This plate closes the underside of a small robot car and carries its front axle. Origin on the centre line at mid-length, nose at -y.

- Posts, M3: (±46, -112), (±42, 40).
- Front motor brackets, M3: x = ±46 and ±57, y = -66 and -93. The motors lie above y = -79.5 and need air. Each wheel pushes up with 25 N at x = ±98.5.
- Battery, 75 x 64 mm, centred at y = -10: leaves downwards by hand, with a plug and leads behind it.
- Hatch below, M3: (±26, -48.5), (±26, 28.5).
- Battery clamp, M3: (±47, -10).
- Adapter box, M2.5: (61, 10), (61, 34).

The body is 147 wide inside. A moulding in the nose reaches back to y = -121, and the carrier of the rocking rear axle starts at y = 64.5. 1,500 a year.

Everything bolts to one plane, so a flat plate is enough: 2 mm S235, laser-cut and powder-coated, 143 x 175 mm. It stops 2 mm short of the nose moulding and 8.5 short of the rear axle's carrier.

The battery's window is 1 mm larger than the pack on every side. A bay 38 mm wide reaches 26 behind the pack for plug and leads, and a notch reaches 13 in front of it, so finger and thumb can grip. Four 4.2 mm holes take clinch nuts for the hatch, which is opened often. Seven slots of 36 x 5 mm let air to the motors.

Those cuts set the stress. Each wheel pushes up 52.5 mm outside its post: 25 x 52.5 = 1,310 N mm across the plate. On the centre line, between front edge and notch, 28 mm of metal is left beside the slot, with a section modulus of 18.7 mm³. That gives 70 MPa, well below the yield of 235.

CAD program (FreeCAD, mm):

```python
"""Bottom plate. Carries the front axle, and closes the tub as far as the swing axle. The battery comes out through its window, between finger and thumb."""

import FreeCAD as App
import Part
from FreeCAD import Vector

PLATE = 2.0
M3_CLEAR = 3.4
M25_CLEAR = 2.9
CLINCH_HOLE = 4.2
M3_WIDE = 3.8  # where a screw meets a bent or welded piece
FRONT_Y = -79.5
FRONT_POSTS, REAR_POSTS = [(46, -112), (-46, -112)], [(42, 40), (-42, 40)]
POSTS = FRONT_POSTS + REAR_POSTS
MOTOR_X = 66
FLOOR_W, FLOOR_Y = 143, (-119, 56)
BRACKET_NUTS = [(x, y) for x in (-9, -20) for y in (-13.5, 13.5)]
BATTERY = (75, 64, 43)
BATTERY_Y = -10
PLUG_BAY = (38, 26)
FINGER_NOTCH = (26, 13)
HATCH_SCREWS = (52, 77)
CLAMP_X = 47
CLAMP_PLAY = 1
ADAPTER_AT = (61, 22)
BOX_SCREWS = 24


def pattern(centre, size):
    """The four corners of a rectangular hole pattern."""
    return [(centre[0] + i * size[0] / 2, centre[1] + j * size[1] / 2) for i in (1, -1) for j in (1, -1)]


def rounded_block(y, width, depth, radius):
    """A block as thick as the plate, centred on (0, y), with rounded upright edges."""
    block = Part.makeBox(width, depth, PLATE, Vector(-width / 2, y - depth / 2, 0))
    upright = [e for e in block.Edges if abs(e.CenterOfMass.z - PLATE / 2) < 1e-6]
    return block.makeFillet(radius, upright)


def slot(x, y, length, width):
    """A round-ended slot along y, centred on (x, y)."""
    r = width / 2
    h = length / 2 - r
    a, b = Vector(x - r, y - h, 0), Vector(x - r, y + h, 0)
    c, d = Vector(x + r, y + h, 0), Vector(x + r, y - h, 0)
    outline = Part.Wire([
        Part.LineSegment(a, b).toShape(),
        Part.Arc(b, Vector(x, y + h + r, 0), c).toShape(),
        Part.LineSegment(c, d).toShape(),
        Part.Arc(d, Vector(x, y - h - r, 0), a).toShape(),
    ])
    return Part.Face(outline).extrude(Vector(0, 0, PLATE))


BRACKET_HOLES = [(s * (MOTOR_X + x), FRONT_Y + s * y) for s in (1, -1) for x, y in BRACKET_NUTS]
CLAMP_HOLES = [(s * CLAMP_X, BATTERY_Y) for s in (1, -1)]
BOX_INSERTS = [(0, s * BOX_SCREWS / 2) for s in (1, -1)]
BOX_HOLES = [(ADAPTER_AT[0] + u, ADAPTER_AT[1] + v) for u, v in BOX_INSERTS]
HATCH_HOLES = pattern((0, BATTERY_Y), HATCH_SCREWS)

plate = rounded_block(sum(FLOOR_Y) / 2, FLOOR_W, FLOOR_Y[1] - FLOOR_Y[0], 10)
plate = plate.cut(rounded_block(BATTERY_Y, BATTERY[0] + 2 * CLAMP_PLAY, BATTERY[1] + 2 * CLAMP_PLAY, 2))
for s, (width, depth) in ((1, PLUG_BAY), (-1, FINGER_NOTCH)):
    plate = plate.cut(rounded_block(BATTERY_Y + s * BATTERY[1] / 2, width, 2 * depth, 6))

holes = []
for places, d in (
    (POSTS + BRACKET_HOLES, M3_CLEAR),
    (CLAMP_HOLES, M3_WIDE),
    (HATCH_HOLES, CLINCH_HOLE),
    (BOX_HOLES, M25_CLEAR),
):
    holes += [Part.makeCylinder(d / 2, PLATE, Vector(x, y, 0)) for x, y in places]
holes += [slot(10 * i, FRONT_Y, 36, 5) for i in range(-3, 4)]  # air for the motors
plate = plate.cut(holes)

result = plate
Part.show(result)
```
